Datum: the face of the output hub, z = 0, with z running into the gear.
- The part closes the output end of a robot's waist gear, clamps the bearing's outer ring and holds the shaft seal.
- Housing: 82 mm outside, bore 65 H7, end face at z = 7.1, six M3 threads on a 72 mm circle.
- Crossed roller bearing: 65 mm outside, its outer ring starts at z = 8.
- Seal: 45 x 55 x 4 mm, on a 45 mm hub.
- A plate turns with the hub, and its face lies at z = 0. Nothing fixed may touch it.
- Tilting load from the torso: 45 N m.
- Grease inside, suit cloth outside. Two needed yearly.

The cap must press on the bearing before it meets the housing. A 64.97 mm spigot enters the bore and ends at z = 8, while the flange behind it stops at z = 7. That leaves 0.1 mm to the housing's face, so the screws' force goes into the ring.

It is turned from aluminium from both sides, then drilled. The outer face lies at z = 1.5 and clears the turning plate by 1.5 mm. The seal's 55 mm seat is 4 mm deep, with a lip of 53 mm bore behind it as a stop.

Six M3 heads sink into 3.2 mm counterbores, so they stay below the face. Under 45 N m the most loaded screw sees about 4 x 45 / (6 x 0.072) = 420 N, which an M3 carries.

The part in build123d (millimetres):

```python
"""Gear cap 20. It presses the bearing's outer ring, and holds the seal."""

import math
from collections import namedtuple
from build123d import *

PITCH = {2.5: 0.45, 3: 0.5, 4: 0.7, 5: 0.8, 8: 1.25, 10: 1.5, 12: 1.75}
CORE = {2.5: 2.05, 3: 2.5, 4: 3.3, 5: 4.2, 8: 6.8, 10: 8.5, 12: 10.2}
CLEAR = {2.5: 2.9, 3: 3.4, 4: 4.5, 5: 5.5, 8: 9, 10: 11, 12: 13.5}
COUNTERBORE = {3: 6.5, 4: 8, 5: 9.5, 10: 18}
HEAD_SINK = 0.2  # a counterbore is this much deeper than the head
LEAD_IN = 0.4
SLIP = 0.03
CupSet = namedtuple("CupSet", "od width circle holes length teeth_d boss bore out_circle out_n out_m hub_top hub shaft rated peak grams")
CUP_SETS = {14: CupSet(50, 6, 44, 6, 28.5, 35.56, 23, 11, 17, 6, 3, 4, 14.6, 6, 7.8, 28, (45, 18, 27)),
            17: CupSet(60, 6.5, 54, 12, 32.5, 43.18, 27.2, 11, 19, 6, 4, 4.6, 18.8, 8, 24, 54, (75, 30, 45)),
            20: CupSet(70, 7.5, 62, 12, 33.5, 50.8, 32, 16, 24, 8, 4, 4.7, 20.9, 8, 40, 82, (130, 56, 84))}
CrossedRoller = namedtuple("CrossedRoller", "bore od width pitch roller kn grams")
ROLLER_BEARINGS = {14: CrossedRoller(25, 41, 8, 32.7, 3, 3.83, (27, 19)), 17: CrossedRoller(30, 55, 10, 42.1, 3.8, 8.36, (71, 49)),
                   20: CrossedRoller(40, 65, 10, 52, 3.8, 10.6, (91, 69))}
SEALS, SEAL_W = {14: (30, 37), 17: (37, 47), 20: (45, 55)}, 4  # bore, outside
GEAR_WALL = 6  # round the circular spline
GAP_TO_LINK, CAP_TOP, BEARING_Z = 1.5, 7, 8  # the cap's two faces, and the end of its spigot
STOP_SCREW = 3
STOP_R = 24
STOP_ANGLE = 150
BELOW = (Align.CENTER, Align.CENTER, Align.MAX)
FLIP = Rot(180, 0, 0)


def sin(angle):
    return math.sin(math.radians(angle))


def cos(angle):
    return math.cos(math.radians(angle))


def section(*corners):
    """Half section of a turned piece, from corners (diameter, z) or (diameter, z, chamfer)."""
    at, points = [Vector(c[0] / 2, 0, c[1]) for c in corners], []
    for k, corner in enumerate(corners):
        sides = (at[k - 1], at[(k + 1) % len(at)])
        points += [at[k] + (other - at[k]).normalized() * corner[2] for other in sides] if len(corner) > 2 else [at[k]]
    return Face(Wire.make_polygon(points))


def ring(d, count, z=0, start=0):
    return [Pos(d / 2 * cos(a), d / 2 * sin(a), z) for a in (start + 360 * k / count for k in range(count))]


def under(places):
    return [at * FLIP for at in places]


def drill(places, d, depth):
    with Locations(*places):
        Cylinder(d / 2, depth, align=BELOW, mode=Mode.SUBTRACT)


def tap(places, m, depth, through=False):
    drill(places, m, depth)
    if not through:
        drill(places, CORE[m], depth + 3 * PITCH[m])


def counterbore(places, m, depth):
    drill(places, CLEAR[m], depth)
    drill(places, COUNTERBORE[m], m + HEAD_SINK)


def gear_d(size):
    return CUP_SETS[size].od + 2 * GEAR_WALL


def cap_holes(size, z):
    return under(ring(ROLLER_BEARINGS[size].od + 7, 6, z))


def stop_hole():
    return Pos(STOP_R * cos(STOP_ANGLE), STOP_R * sin(STOP_ANGLE), GAP_TO_LINK) * FLIP


size = 20

outside, spigot, seal = gear_d(size), ROLLER_BEARINGS[size].od - SLIP, SEALS[size][1]
with BuildPart() as cap:
    revolve(section((outside, GAP_TO_LINK, LEAD_IN), (outside, CAP_TOP, LEAD_IN), (spigot, CAP_TOP), (spigot, BEARING_Z, 0.3), (seal - 2, BEARING_Z),
                    (seal - 2, GAP_TO_LINK + SEAL_W), (seal, GAP_TO_LINK + SEAL_W), (seal, GAP_TO_LINK, LEAD_IN)), Axis.Z)
    counterbore(cap_holes(size, GAP_TO_LINK), 3, CAP_TOP - GAP_TO_LINK)
    if size == 14:  # only the smallest cap, used in the robot's arms, has this thread for a stop screw
        tap([stop_hole()], STOP_SCREW, CAP_TOP - GAP_TO_LINK, through=True)

result = cap.part
```
